We need the sides and back of a wood stove's firebox, gas-tight and hot for years; 1,500 a year. Datum: x from the centreline, y back from the stove's front edge, z up from the hearth.

- Front plate's rear face: y 33. Base top: z 2.
- Floor: 597 wide, back to y 489, z 113–118; rear tabs 40 wide at x ±230.
- Top: z 567–577; side tabs 40 wide at y 120 and 400.
- Air channels: rear tabs 14 x 3 at x ±273, z 387.5 and 474.5.
- Blower ducts end inside the back: 110 x 38 outside, centred x ±100, z 26.
- Secondary-air duct inside both sides: y 422–489, z 60–113.
- Primary-air casing, right: tongue 112 wide at y 120, z 45; air to z 105.
- Left: 13 mm grommet at y 165, z 32; M4 earth at z 56.
- Levelling gussets outside: y 440, up to z 62, at most 840 N each.
- Jacket inside: x ±341, y 524.

Three plates would need two long gas-tight welds in the rear corners. One 5 mm S235 plate, laser-cut and bent to a U with 5 mm inside radii, avoids both. It is 608 mm wide outside and leaves 37 mm to the jacket at each side.

Slots locate the other plates before welding: 40.4 mm long for the 40 mm tabs, and 5.4 mm high for the floor. The blower openings are 106 x 34 mm, so each duct end lands on a 2 mm rim all round.

The secondary ports are 48 x 44 mm and start at z 64, just above the gussets, so the levelling load goes into whole plate. The primary port is 120 x 60 mm and takes the casing's tongue with 4 mm at each end. The earth hole is tapped, and stove paint follows welding.

The model, in CadQuery:

```python
"""Firebox wall."""

import cadquery as cq

SHEET = 2
STOUT = 3
PLATE = 5
BOX_X, FRONT, BACK, FLOOR, ROOF, ROOF_T = 304, 28, 494, 118, 577, 10
INNER_X = BOX_X - PLATE
INNER_FRONT = FRONT + PLATE
TAB_W = 40
TAB_PLAY = 0.4
REAR_TAB_X = 230
TOP_TAB_YS = (120, 400)
CHANNEL_TAB_X = 17
CHANNEL_TAB_W = 14
SIDE_W = 43
CHANNEL_H = 90
CHANNEL_Z = 386
WEB_X = INNER_X - SIDE_W
CASING_Z = 45
CASING_PORT_Y, CASING_PORT = 120, (120, 60)
INTAKE_PORT_AT = (447, 86)
INTAKE_PORT = (48, 44)
BLOWER_Z = 55
SCROLL_R = 48
SCROLL_X = 100
SCROLL_W = 110
OUTLET_H = 38
OUTLET_Z = BLOWER_Z - SCROLL_R + OUTLET_H / 2
GROMMET_D = 13
WIRE_WAY = (165, 32)
EARTH_AT = (165, 56)

# folded sheet, inside radius PLATE
inside = (
    cq.Workplane("XY", origin=(0, INNER_FRONT, SHEET))
    .box(2 * INNER_X, BACK - PLATE - INNER_FRONT, ROOF - SHEET, centered=(True, False, False))
    .edges("|Z and >Y")
    .fillet(PLATE)
)
wall = (
    cq.Workplane("XY", origin=(0, INNER_FRONT, SHEET))
    .box(2 * BOX_X, BACK - INNER_FRONT, ROOF - SHEET, centered=(True, False, False))
    .edges("|Z and >Y")
    .fillet(2 * PLATE)
    .cut(inside)
)

# both sides
secondary_air = (
    cq.Workplane("YZ")
    .center(*INTAKE_PORT_AT)
    .rect(*INTAKE_PORT)
    .extrude(BOX_X, both=True)
    .edges("|X")
    .fillet(5)
)
top_slots = (
    cq.Workplane("YZ")
    .pushPoints([(y, ROOF) for y in TOP_TAB_YS])
    .rect(TAB_W + TAB_PLAY, 2 * ROOF_T)
    .extrude(BOX_X, both=True)
)
wall = wall.cut(secondary_air).cut(top_slots)

primary_air = (
    cq.Workplane("YZ")
    .center(CASING_PORT_Y, CASING_Z + CASING_PORT[1] / 2)
    .rect(*CASING_PORT)
    .extrude(BOX_X)
    .edges("|X")
    .fillet(3)
)
wall = wall.cut(primary_air)

rear = cq.Workplane("XZ", origin=(0, BACK, 0))
blower_outlets = (
    rear.pushPoints([(-SCROLL_X, OUTLET_Z), (SCROLL_X, OUTLET_Z)])
    .rect(SCROLL_W - 4, OUTLET_H - 4)
    .extrude(PLATE)
    .edges("|Y")
    .fillet(3)
)
rear_slots = (
    rear.pushPoints([(-REAR_TAB_X, FLOOR - PLATE / 2), (REAR_TAB_X, FLOOR - PLATE / 2)])
    .rect(TAB_W + TAB_PLAY, PLATE + TAB_PLAY)
    .extrude(PLATE)
)
channel_slots = (
    cq.Workplane("XZ", origin=(0, BACK, CHANNEL_Z + CHANNEL_H / 2))
    .rarray(2 * (WEB_X + CHANNEL_TAB_X), CHANNEL_H - STOUT, 2, 2)
    .rect(CHANNEL_TAB_W + TAB_PLAY, STOUT + 1.5 * TAB_PLAY)
    .extrude(PLATE)
)
wall = wall.cut(blower_outlets).cut(rear_slots).cut(channel_slots)

left = cq.Workplane("YZ", origin=(-BOX_X, 0, 0))
wire_hole = left.pushPoints([WIRE_WAY]).circle(GROMMET_D / 2).extrude(PLATE)
earth_hole = left.pushPoints([EARTH_AT]).circle(2).extrude(PLATE)
wall = wall.cut(wire_hole).cut(earth_hole)

result = wall
```
